This is the rotating end of a drone's outrunner motor: it links the magnet ring to the shaft and propeller. Heights are from the magnet ring's top face.

- Magnet ring: 138 mm outside, 133 mm bore, 0.45 kg. The magnets inside it, 127.4 mm in bore, begin 3.5 mm below its top face.
- Shaft: 22.04 mm where it enters. Its flange, 54 mm across, rests with its underside 17 mm up, and four M6 screws on a 30 mm square come down through it.
- Standing still underneath: windings, 0.5 mm high at 50 to 60 mm radius, and a bearing tower 43 mm across and 3 mm high.
- The motor's four fixing screws, with 10 mm heads on a 48 mm square, must be reached from above.
- Peak torque 37 N m, 2300 rpm.
- Cooling air must pass. Rain; 480 a year.

Magnet ring and shaft must run true to each other, so the cap is turned from 6061 with the ring's spigot and the shaft's bore cut in one set-up. The spigot is 132.94 mm, for a bonded fit. The bore is 22 mm, which makes the shaft a press fit.

A boss 54 mm across matches the shaft's flange and gives the M6 screws 10 mm of thread. From there the cap slopes down to the rim, with about 3.5 mm of air over the windings and 4 mm over the tower.

Eight windows between 27.5 and 51 mm radius let air through. Four of them lie over the fixing screws and are wide enough for their heads. The spokes between are 6 mm wide: 37 N m at 27.5 mm radius is 168 N on each, and bends them to less than 90 MPa.

The part in build123d (millimetres):

```python
"""Bell cap; the magnet ring's top face is at z = 47."""

from build123d import *

MOTOR_D = 140
RING_BORE = 133
BELL_Z, BELL_RIM, BELL_CONE, BELL_TOP, BELL_BOSS_D, BELL_CEILING = 47, 53, 59, 64, 54, 54
VENTS, VENT_RS, VENT_SPOKE = 8, (27.5, 51), 6
SHAFT_SEAT = 22
HUB_HOLES = 30
SIDES = (1, -1)
CUT = Mode.SUBTRACT


def corners(x, y):
    return [(a * x / 2, b * y / 2) for a in SIDES for b in SIDES]


def turned(*profile):
    """A body of revolution about z from (radius, z) corners."""
    with BuildPart() as body:
        with BuildSketch(Plane.XZ):
            Polygon(*profile, align=None)
        revolve(axis=Axis.Z)
    return body.part


SPIGOT_R, SPIGOT_Z = (RING_BORE - 0.06) / 2, BELL_Z - 3
BELL_INSIDE = ((SPIGOT_R - 2.5, SPIGOT_Z), (SPIGOT_R - 2.5, BELL_Z + 3.5), (BELL_BOSS_D / 2 + 8, BELL_CEILING), (SHAFT_SEAT / 2, BELL_CEILING), (SHAFT_SEAT / 2, BELL_TOP - 0.5), (SHAFT_SEAT / 2 + 0.5, BELL_TOP))
BELL_OVER = ((BELL_BOSS_D / 2, BELL_TOP), (BELL_BOSS_D / 2 + 3, BELL_CONE), (MOTOR_D / 2 - 1, BELL_RIM), (MOTOR_D / 2, BELL_RIM - 1))
BELL_UNDER = ((MOTOR_D / 2, BELL_Z), (SPIGOT_R, BELL_Z), (SPIGOT_R, SPIGOT_Z + 0.5), (SPIGOT_R - 0.5, SPIGOT_Z))


def bell_vents():
    """Windows between the spokes, and the way in for the motor's fixing screws."""
    with BuildSketch() as vents:
        Circle(VENT_RS[1])
        Circle(VENT_RS[0], mode=CUT)
        with PolarLocations(VENT_RS[1], VENTS, 180 / VENTS):
            Rectangle(VENT_RS[1], VENT_SPOKE, mode=CUT)
        fillet(vents.vertices(), 6.5)
    return vents.sketch


with BuildPart() as cap:
    add(turned(*BELL_INSIDE, *BELL_OVER, *BELL_UNDER))
    extrude(bell_vents(), amount=BELL_TOP, mode=CUT)
    with Locations(*[(*p, BELL_TOP) for p in corners(HUB_HOLES, HUB_HOLES)]):
        Hole(6 / 2)  # M6

result = cap.part
```
